Holds a drive wheel's gearmotor in the side wall of a robotic mower's sealed tub. Datum: the gearmotor's front face on the shaft's axis, z outward to the wheel, mm.

- Gearmotor: 42 across, pilot 25 × 2 high, four M4 threads on a 35 circle, shaft 12.
- Tub: flat seat at z = 0, hole 46, four blind pilots for 4.2 thread-forming screws at (±24, ±24).
- Carries a 12 × 21 × 5 ball bearing with its inner side at z = 15, and outside it a 12 × 21 × 5 shaft seal.
- The wheel's hub begins at z = 37.
- Loads: 83 N across the shaft at z = 52, when one wheel takes the whole mower; 7 N·m peak torque.
- Mud and spray outside; no water may pass the shaft, the tub's hole or the screws.
- The bearing goes in before the gearmotor.
- 40,000 a year.

The mount is a 62 mm square plate, 4 thick, with a tube that carries bearing and seal out to z = 26. With the shaft held in the gearmotor too, the bearing carries 83 × 52 / 17.5 = 247 N. At the tube's root, 13.5 further in, that gives about 3 N/mm², so PA6-GF30 is ample. Four gussets tie tube to plate. The torque puts 7 / (4 × 0.034) = 51 N on each tub screw.

Alignment matters more than strength. The gearmotor's pilot sits in a 25.1 recess. A thin ring behind the plate goes between the gearmotor's case and the tub's hole. With 0.3 of play all round in that hole it only guides the unit in; the tub screws, with 0.2 round them in the plate, place it.

Moulding can't hold a press fit for the bearing, so its seat is cored small and reamed to 20.92. The same bore takes the seal, and one cut makes both true. The bearing is pressed against a shoulder that falls away from its inner ring.

Water has three ways in. The shaft has the seal, the tub's hole an O-ring groove in the plate's back, and each gearmotor screw its own small O-ring seat.

The model, in FreeCAD:

```python
"""Motor mount. Carries a gearmotor, a 6801 bearing and a 12 x 21 x 5 shaft seal."""

import math
import FreeCAD as App
import Part
from FreeCAD import Vector

SIDES = (-1, 1)
SEAT_FILLET = 0.4
HOUSING_SCREW = (4.2, 16, 3.3, 4.6, 8.6)
SEALED_M4 = (4.2, 6.4, 0.8)  # hole, and diameter and depth of the seat for O-ring 4 x 1
REAM_STOCK, DRILL_POINT = 0.25, 140  # of a bearing's seat, on the radius
TIGHT = 0.04  # of a press fit, on the radius
MOUNT_PLATE = 4
MOUNT_SCREW = 24
MOUNT_HOLE = 46
MOUNT_BEARING_Z = 15
MOUNT_SEAT, MOUNT_TOP = 21 - 2 * TIGHT, MOUNT_BEARING_Z + 11  # reamed for a 6801 bearing and its seal
GEAR_D = 42
GEAR_PCD = 35
GEAR_PILOT = 25
Z_AXIS = Vector(0, 0, 1)


def tan(degrees):
    return math.tan(math.radians(degrees))


def polar(r, degrees):
    return r * math.cos(math.radians(degrees)), r * math.sin(math.radians(degrees))


def oblong(x0, x1, half, z):
    return Part.makePolygon([Vector(x0, half, z), Vector(x1, half, z), Vector(x1, -half, z), Vector(x0, -half, z), Vector(x0, half, z)])


def rounded_square(c, r, z):
    """The wire round a square whose corners have radius r about (+-c, +-c)."""
    centres = [Vector(c, c, z), Vector(-c, c, z), Vector(-c, -c, z), Vector(c, -c, z)]
    edges = []
    for k, centre in enumerate(centres):
        out = Vector(*polar(r, 90 * (k + 1)), 0)
        edges.append(Part.makeCircle(r, centre, Z_AXIS, 90 * k, 90 * (k + 1)))
        edges.append(Part.makeLine(centre + out, centres[(k + 1) % 4] + out))
    return Part.Wire(edges)


def revolved(corners):
    """The solid of (radius, z) corners, revolved about z."""
    points = [Vector(r, 0, z) for r, z in corners]
    return Part.Face(Part.makePolygon(points + points[:1])).revolve(Vector(0, 0, 0), Z_AXIS, 360)


def bearing_seat(mouth, floor, d):
    """Reamed to a press fit, with a shoulder that falls away from the inner ring."""
    r = d / 2 - REAM_STOCK
    bore = Part.makeCylinder(d / 2, mouth - floor, Vector(0, 0, floor))
    return bore.fuse(Part.makeCone(r, r - 2, 2 / tan(DRILL_POINT / 2), Vector(0, 0, floor), Vector(0, 0, -1)))


GEAR_SCREWS = [polar(GEAR_PCD / 2, 90 * k) for k in range(4)]
MOUNT_SCREWS = [(x * MOUNT_SCREW, y * MOUNT_SCREW) for x in SIDES for y in SIDES]

seat, top = MOUNT_BEARING_Z, MOUNT_TOP

plate = Part.makeLoft([rounded_square(MOUNT_SCREW, 7, 0), rounded_square(MOUNT_SCREW, 7 - MOUNT_PLATE * tan(2), MOUNT_PLATE)], True, True)
boss_r = 25.6 / 2 + (top - 1) * tan(0.6)
boss = Part.makeCone(boss_r, 25.6 / 2, top - 1, Vector(0, 0, 1))
rib = Part.makeLoft([oblong(11.5, 26, 1.2, MOUNT_PLATE - 1), oblong(11.5, 14.5, 0.9, top - 4)], True, True)
ribs = [rib.rotated(Vector(0, 0, 0), Z_AXIS, 45 + 90 * k) for k in range(4)]
mount = plate.multiFuse([boss] + ribs).removeSplitter()

# where the boss and the ribs stand on the plate, and where the ribs meet the boss
feet = [e for e in mount.Edges
        if all(abs(v.Z - MOUNT_PLATE) < 1e-3 for v in e.Vertexes)
        and math.hypot(e.CenterOfMass.x, e.CenterOfMass.y) < 28]
joints = [e for e in mount.Edges
          if all(MOUNT_PLATE - 1e-3 < v.Z < top - 3.9 and math.hypot(v.X, v.Y) < boss_r + 0.1 for v in e.Vertexes)
          and not any(e.isSame(foot) for foot in feet)]
mount = mount.makeFillet(0.6, feet + joints)  # as much as the screws' heads leave room for

spigot = revolved([(GEAR_D / 2 + 0.2, 1), (MOUNT_HOLE / 2 - 0.3, 1), (MOUNT_HOLE / 2 - 0.35, -2.5), (MOUNT_HOLE / 2 - 0.7, -3), (GEAR_D / 2 + 0.3, -3)])
mount = mount.fuse(spigot).removeSplitter()
mount = mount.cut(revolved([(0, 0), (GEAR_PILOT / 2 + 0.05, 0), (GEAR_PILOT / 2 + 0.05, 2.2), (9.5, 2.2), (9.3, seat), (9.3, top - 1.8), (MOUNT_SEAT / 2 + 0.6, top), (0, top)]))
mount = mount.cut(bearing_seat(top, seat, MOUNT_SEAT))

groove = Part.makeCylinder(26.4, 1.5).cut(Part.makeCylinder(23.7, 1.5))  # for O-ring 48 x 2
groove = groove.makeFillet(SEAT_FILLET, [e for e in groove.Edges if all(abs(v.Z - 1.5) < 1e-3 for v in e.Vertexes)])
mount = mount.cut(groove)

hole, seal_d, deep = SEALED_M4
for x, y in GEAR_SCREWS:
    mount = mount.cut(Part.makeCylinder(hole / 2, MOUNT_PLATE, Vector(x, y, 0)))
    mount = mount.cut(Part.makeCylinder(seal_d / 2, deep, Vector(x, y, 0)))
for x, y in MOUNT_SCREWS:
    mount = mount.cut(Part.makeCylinder(HOUSING_SCREW[3] / 2, MOUNT_PLATE, Vector(x, y, 0)))

result = mount.removeSplitter()
Part.show(result)
```
